Motor pinion for a solar toy car, 20,000 a year.

All positions are from the motor's front face, along its shaft. The shaft is plain, 2 mm, with a 0.3 mm chamfer, and ends at 9.5 mm. A mounting plate fills the first 2.5 mm. The driven gear has 50 teeth, module 0.5, 20°, and is 1.5 mm wide; its middle lies at 7.75 mm but wanders 0.5 mm either way as its axle floats. Running centre distance is 15.1 mm, and the reduction must be 5 : 1. Beyond the shaft's end there is free room to 18 mm.

It carries 0.5 mN·m at most and turns at about 2,500 rpm, dry. A child pushes it on by hand, with less than 90 N and no gauge, so it has to find its own depth. If it needs its own tool, that has to open in one straight line.

Ten teeth of module 0.5 leave little body: at the tight part of the bore there is 0.9 mm between shaft and tooth root. That wall must stretch 2.6% over the shaft without splitting, so I choose tough PA6, injection moulded.

The depth sets itself. The outer end has a lip 0.6 mm thick with a 1.2 mm eye, and the shaft stops on it. The pinion then covers 5.1 to 10.1 mm. The wandering gear needs 6.5 to 9.0 mm, so the 5 mm face always carries its full width.

Next to the lip the bore grips the shaft for 1 mm at 1.95 mm; toward its mouth it is a guide of 2.02 mm and more. By estimate the push is 35 N with damp nylon and 75 N with dry.

Each tooth is 0.06 mm thinner than nominal for backlash, and its root is rounded to 0.15 mm.

CAD program (build123d, mm):

```python
"""Pinion. z = 0 is its outer face."""

import math
from build123d import *

AXLE_CHAMFER = 0.3
PRESS_BORE = 1.95
PINION_LAND = 1
GUIDE_BORE, BORE_DRAFT = 2.02, 0.5  # next to the land, and the angle at which it opens toward its mouth
MODULE, PRESSURE_ANGLE, ROOT_FILLET = 0.5, 20, 0.15
PINION_TEETH = 10
BACKLASH = 0.06
PINION_W = 5
PINION_LIP, PINION_EYE = 0.6, 1.2  # the motor shaft stops on this lip


def polar(radius, angle):
    return radius * math.cos(angle), radius * math.sin(angle)


def press_bore(length, land):
    """The bore for a 2 mm shaft, from z = 0 down: the tight land, a ramp, the guide and its lead-in."""
    tight, guide = PRESS_BORE / 2, GUIDE_BORE / 2
    guide_top, guide_foot = -land - AXLE_CHAMFER, AXLE_CHAMFER - length
    mouth = guide + (guide_top - guide_foot) * math.tan(math.radians(BORE_DRAFT))
    with BuildPart(mode=Mode.PRIVATE) as bore:
        with BuildSketch(Plane.XZ):
            Polygon((0, 0), (0, -length), (mouth + AXLE_CHAMFER, -length), (mouth, guide_foot), (guide, guide_top),
                    (tight, -land), (tight, 0), align=None)
        revolve(axis=Axis.Z)
    return bore.part


def spur_outline(teeth):
    """Involute teeth, one of them on +x; below the base circle the flanks are radial."""
    pitch_r = MODULE * teeth / 2
    base_r = pitch_r * math.cos(math.radians(PRESSURE_ANGLE))
    root_r, tip_r = pitch_r - 1.25 * MODULE, pitch_r + MODULE

    def involute(r):
        pressure = math.acos(min(base_r / r, 1))
        return math.tan(pressure) - pressure

    def half_angle(r):
        return (math.pi * MODULE / 2 - BACKLASH) / (2 * pitch_r) + involute(pitch_r) - involute(r)

    start_r = max(base_r, root_r)
    flank = [(r, half_angle(r)) for r in (start_r, (start_r + tip_r) / 2, tip_r)]
    foot, step = flank[0][1], 2 * math.pi / teeth
    with BuildSketch(mode=Mode.PRIVATE) as outline:
        with BuildLine():
            for k in range(teeth):
                at = k * step
                for side in (-1, 1):
                    ThreePointArc(*[polar(r, at + side * a) for r, a in flank])
                    if start_r > root_r:
                        Line(polar(root_r, at + side * foot), polar(start_r, at + side * foot))
                Line(polar(tip_r, at - flank[2][1]), polar(tip_r, at + flank[2][1]))
                Line(polar(root_r, at + foot), polar(root_r, at + step - foot))
        make_face()
        fillet([v for v in outline.vertices() if math.hypot(v.X, v.Y) < root_r + 0.01], ROOT_FILLET)
    return outline.sketch


with BuildPart() as pinion:
    extrude(spur_outline(PINION_TEETH), amount=PINION_W, dir=(0, 0, -1))
    Hole(PINION_EYE / 2)
    with Locations((0, 0, -PINION_LIP)):
        add(press_bore(PINION_W - PINION_LIP, AXLE_CHAMFER + PINION_LAND), mode=Mode.SUBTRACT)

result = pinion.part
```
